In the column of a pipetting machine, a motor with a long upright lead screw moves the head. Needed: the crosspiece that holds this motor between the column's two ribs.

Datum: the centre plane and the back face of the column's front plate.

- Ribs: 12 mm thick, inner faces 224.4 mm apart, 66 mm deep from the datum face.
- Motor: hangs underneath, axis 44 mm behind the datum face. Body 56.4 mm square, pilot 38.1 x 1.6 mm, four M4 screws on a 47.14 mm square, screw 10 mm in diameter.
- Load: fitting tips pulls the screw, and so the motor, upward with up to 1,000 N.
- The head's lift plate, 124 mm wide, lands on top at the end of its travel, 16 to 28 mm behind the datum face.
- Three cable bundles pass in grommets for 20 mm holes, at -88, -56 and +56 mm, 52 mm behind the datum face.
- The rear cover's inside is 74.5 mm behind the datum face.
- 200 a year.

This is a short beam with a pull at mid-span. A flat 12 mm plate of 6061-T6, milled and anodised, does it.

The motor sits below, so fitting tips presses its face against the plate and the four M4 screws are not loaded by it. The bending moment is 1,000 x 224.4 / 4 = 56 N·m. The weakest section is at the middle, where a 12 mm hole passes the lead screw and a recess 2 mm deep takes the pilot. Counting only 60 mm of width and 10 mm of thickness, the stress is 56,000 / (60 x 10² / 6) = 56 MPa.

The plate is 72 mm deep, 6 mm more than the ribs. The rear motor screws lie 67.6 mm behind the datum face, so a plate as deep as the ribs would miss them.

Three M5 threads in each end take screws through the ribs. The top stays flat, since the lift plate lands there.

The screws are M5 x 20, in holes 9.2 mm deep. M5 x 25 would need 14.2 mm: the rear hole in the end next to the cable hole at -88 mm would then stop 0.3 mm short of that hole, and the drill's point would all but break through. The shorter screws leave about 5 mm of wall there, and have 8 mm of thread in use.

The part in OpenSCAD (millimetres):

```openscad
// Bridge. Carries the lift motor between the ribs, and stops the head at the bottom.
// Drawn about the middle of its underside, 36 mm behind the back face of the column's front plate; y points to the rear, z up.
// COLUMN_BACK and the names that end in _Y count from the head's axis, 84 mm in front of that face.

$fn = 96;
eps = 0.1;

BODY_W = 252;
FACE_Y = 76;
COLUMN_T = 8;
COLUMN_BACK = FACE_Y + COLUMN_T;
CABLE_HOLE = 20;
SHEET = 1.5;
PLATE = 12;
COVER_PLAY = 0.3;
RIB_D = 66;
BRIDGE_D = 72;
RIB_X = BODY_W / 2 - SHEET - COVER_PLAY - PLATE / 2;
RIB_Y = COLUMN_BACK + RIB_D / 2;  // the ribs end short of the rear cover's bends, so that its flanges can spring
SPAN = 2 * RIB_X - PLATE;
LIFT_GUIDE_TOP = 16;
LIFT_MOTOR_PILOT = 38.1;
LIFT_MOTOR_HOLES = 47.14;
LIFT_Y = COLUMN_BACK + LIFT_GUIDE_TOP + PLATE / 2;
BRIDGE_Y = COLUMN_BACK + BRIDGE_D / 2;
DUCTS = [-88, -56, 56];  // hood, low volts, mains
DUCT_Y = 136;
NUT_BLOCK_D = 32;
LIFT_MOTOR_Y = LIFT_Y + (PLATE + NUT_BLOCK_D) / 2;
SCREW_WAY = 12;

BRIDGE_SCREW_D = 5;
BRIDGE_SCREW_L = 20;  // with 25, the rear hole on the left would all but reach the cable hole
BRIDGE_SCREW_PITCH = 0.8;
LIFT_MOTOR_SCREW_D = 4;

function pair(half, about = 0) = [about - half, about + half];
function row(pitch, count, about = 0) = [for (k = [0 : count - 1]) about + pitch * (k - (count - 1) / 2)];

module hole(d, depth = PLATE + eps) {
    translate([0, 0, -eps]) cylinder(d = d, h = depth + eps);
}

// Tapped holes, 1.5 pitches deeper than the screws reach.
module bridge_screw_taps() {
    depth = BRIDGE_SCREW_L + 1.5 * BRIDGE_SCREW_PITCH - PLATE;
    for (side = [0, 1], y = row(24, 3, RIB_Y - BRIDGE_Y))
        mirror([side, 0, 0])
            translate([SPAN / 2 - depth, y, PLATE / 2])
                rotate([0, 90, 0])
                    cylinder(d = BRIDGE_SCREW_D, h = depth + eps);
}

module bridge() {
    axis_y = LIFT_MOTOR_Y - BRIDGE_Y;
    difference() {
        translate([-SPAN / 2, -BRIDGE_D / 2, 0]) cube([SPAN, BRIDGE_D, PLATE]);

        translate([0, axis_y, 0]) {
            hole(SCREW_WAY);
            hole(LIFT_MOTOR_PILOT + 0.4, 2);
        }
        for (x = DUCTS)
            translate([x, DUCT_Y - BRIDGE_Y, 0]) hole(CABLE_HOLE);
        bridge_screw_taps();
        for (x = pair(LIFT_MOTOR_HOLES / 2), y = pair(LIFT_MOTOR_HOLES / 2, axis_y))
            translate([x, y, 0]) hole(LIFT_MOTOR_SCREW_D);
    }
}

bridge();
```
